On the side of a spray gun, a screwed spindle throttles the air that shapes the fan. This piece guides and seals the spindle. Datum: the port's flat face, about 15 mm across, positive outward.

- The aluminium port is tapped M10 x 1, 7.5 mm deep, over a 9 mm air chamber. Anaerobic adhesive seals and locks this thread.
- The spindle has an M6 x 0.75 thread and, from 1.9 outward, a smooth 6.4 mm shank. It moves 2.25 mm inward from there.
- A clip on the spindle, 7 mm across, must be stopped at -6.5 when the spindle is fully out.
- A stocked 6 x 1.5 mm O-ring seals the shank at up to 7 bar and gives the knob its friction.
- A hollow knob, fitted last, comes in to 2.25. Inside it is at least 17.2 mm across and clear to 7.6. It should leave no open gap to the gun's side.
- Build 20,000 a year.

The clip needs a stop at -6.5, so the M10 x 1 end reaches exactly that far and its end face is the stop. Air at 7 bar pushes on the 9 mm chamber with 45 N, which the thread carries easily.

Outside is a round flange, 17 mm across and 4.5 mm thick. The knob's mouth is level with its outer face when the spindle is fully out, and slides over it from there, so no gap opens. The flange has a shallow groove round its rim. A 12 mm hexagon, 2.5 mm high, stands on it for a spanner and ends at 7.0, clear inside the knob.

The M6 x 0.75 thread is 5 mm long, followed by a 6.5 mm reamed bore. The O-ring sits in a groove at 2 to 4, where it meets the smooth shank at both ends of travel. At 8.9 mm across, the groove squeezes the cord by 17%.

It is brass, turned from round bar because the flange is wider than the hexagon, which is milled.

The model, in OpenSCAD:

```openscad
// Fan housing. Z points outward from the M10 thread's inner end, so the port's face, the brief's datum, is at z = 6.5.

$fn = 96;
eps = 0.01;

// How deep a drill's point is between two diameters.
function sink(wide, narrow = 0, point = 140) = (wide - narrow) / 2 / tan(point / 2);

SEAL_GROOVE = 2;
HOUSING_L = 13.5;
HOUSING_AF = 12;
PISTON_D = 6.5;
SPINDLE_SEAL_Z = 9.5;  // the O-ring's groove is in the housing, so that the spindle isn't necked
SPINDLE_SEAL_D = 8.9;
FAN_STUD = [10, 1, 0, 6.5];  // a male thread along Z: d, pitch, tip, shoulder
FAN_SHOULDER = FAN_STUD[3];
FAN_SCREW_D = 6;  // the spindle's thread
REAM_DEPTH = 8.5;
MOUTH_D = 7;
MOUTH_POINT = 60;
FAN_FLANGE_R = 8.5;
FAN_FLANGE_T = 4.5;

// A half section of [radius, z] corners, revolved about Z.
module turned(corners) {
    rotate_extrude() polygon(corners);
}

// The corners of a male thread, from its chamfered tip to the relief at its shoulder.
function stud(thread) =
    let (
        d = thread[0], pitch = thread[1], tip = thread[2], shoulder = thread[3],
        root = d / 2 - 0.75 * pitch,
        end = shoulder - 1.5 * pitch
    )
    [[root, tip], [d / 2, tip + 0.75 * pitch], [d / 2, end], [root, end], [root, shoulder]];

function groove(r, root, z, width) =
    [[r, z - width / 2], [root, z - width / 2], [root, z + width / 2], [r, z + width / 2]];

FLANGE_END = FAN_SHOULDER + FAN_FLANGE_T;
FAN_HOUSING_PROFILE = concat(
    [[0, 0]],
    stud(FAN_STUD),
    [[FAN_FLANGE_R - 0.5, FAN_SHOULDER], [FAN_FLANGE_R, FAN_SHOULDER + 0.5]],
    groove(FAN_FLANGE_R, FAN_FLANGE_R - 0.3, FAN_SHOULDER + 2, 1),
    [[FAN_FLANGE_R, FLANGE_END], [0, FLANGE_END]]
);

// The reamed bore, with its countersunk mouth and the point of the reamer
module ream() {
    turned([
        [0, HOUSING_L + eps],
        [MOUTH_D / 2, HOUSING_L + eps],
        [MOUTH_D / 2, HOUSING_L],
        [PISTON_D / 2, HOUSING_L - sink(MOUTH_D, PISTON_D, MOUTH_POINT)],
        [PISTON_D / 2, HOUSING_L - REAM_DEPTH],
        [0, HOUSING_L - REAM_DEPTH - sink(PISTON_D)]
    ]);
}

// The O-ring's groove
module seal_groove() {
    translate([0, 0, SPINDLE_SEAL_Z - SEAL_GROOVE / 2])
        cylinder(d = SPINDLE_SEAL_D, h = SEAL_GROOVE);
}

module hexagon() {
    translate([0, 0, FLANGE_END - eps])
        cylinder(d = HOUSING_AF / cos(30), h = HOUSING_L - FLANGE_END + eps, $fn = 6);
}

module housing() {
    difference() {
        union() {
            turned(FAN_HOUSING_PROFILE);
            hexagon();
        }
        translate([0, 0, -eps]) cylinder(d = FAN_SCREW_D, h = HOUSING_L);
        ream();
        seal_groove();
    }
}

housing();
```
